A blue strip marks out the controls on a heater's pale front panel.

1. It lies in a recess 1.2 mm deep. Measured from the dial's centre, the recess's upper edge is an arc through (±98.5, 4.5) and (0, 19.5). Its lower edge is an arc through (±97.5, −19) and (0, −33.5), with 8 mm corners.
2. A raised ring, 55 mm across, stands at the centre and interrupts the recess.
3. Buttons pass through it: 14.6 mm at (±40.5, 0) and 20.6 mm at (−70.5, −3.3). Each has up to 0.5 mm of side play in its guide and must never rub on the strip.
4. Gloved fingers press the buttons, and the panel is wiped with 70% ethanol.
5. The colour must not wear off.
6. Yearly need: 1,500.

Colour that cannot wear off has to go right through, so the strip is moulded in blue ABS rather than painted or printed.

It is flat and 1.4 mm thick, which leaves it 0.2 mm proud of the panel. Its outline stays 0.3 mm inside the recess all round, so it drops in without forcing.

The ring cuts through the upper edge but not the lower one. A neck 5.4 mm high remains below it and keeps the strip in one piece. The gate sits at the middle of that lower edge, so both wings fill over about the same length.

The button holes leave 0.8 mm round each cap. A button pushed fully to one side in its guide still clears the strip by 0.3 mm, provided the strip is bonded centrally in its recess. A shallow countersink, 1.2 mm wide, eases the edge where a gloved finger follows the button in.

CAD program (build123d, mm):

```python
"""Band."""

from build123d import *

HALF_W = 100
SMILE_MID, SMILE_END, SMILE_R = -35, -20.5, 8  # the face's lower edge
BAND_MID = 19.5
BAND_END = 4.5
BAND_RIM = 1.5
BAND_T = 1.4
RING_D = 55
KEYS, KEY_D = [(-40.5, 0), (40.5, 0)], 14.6
POWER, POWER_D = (-70.5, -3.3), 20.6
PLAY, BUTTON_PLAY = 0.3, 0.5
CUT = Mode.SUBTRACT


def band_outline(inset=0):
    x, low = HALF_W - BAND_RIM - inset, BAND_RIM + inset
    with BuildSketch() as outline:
        with BuildLine():
            ThreePointArc((-x, BAND_END - inset), (0, BAND_MID - inset), (x, BAND_END - inset))
            ThreePointArc((-x + 1, SMILE_END + low), (0, SMILE_MID + low), (x - 1, SMILE_END + low))
            for s in (-1, 1):
                Line((s * x, BAND_END - inset), (s * (x - 1), SMILE_END + low))
        make_face()
        fillet(outline.vertices().group_by(Axis.Y)[0], SMILE_R)
        Circle(RING_D / 2 + inset, mode=CUT)
    return outline.sketch


with BuildPart() as band:
    extrude(band_outline(PLAY), BAND_T, dir=(0, 0, 1))
    for places, d in ((KEYS, KEY_D), ([POWER], POWER_D)):
        with Locations(*[(*p, BAND_T) for p in places]):
            CounterSinkHole(d / 2 + BUTTON_PLAY + PLAY, d / 2 + 2, counter_sink_angle=125)

result = band.part
```
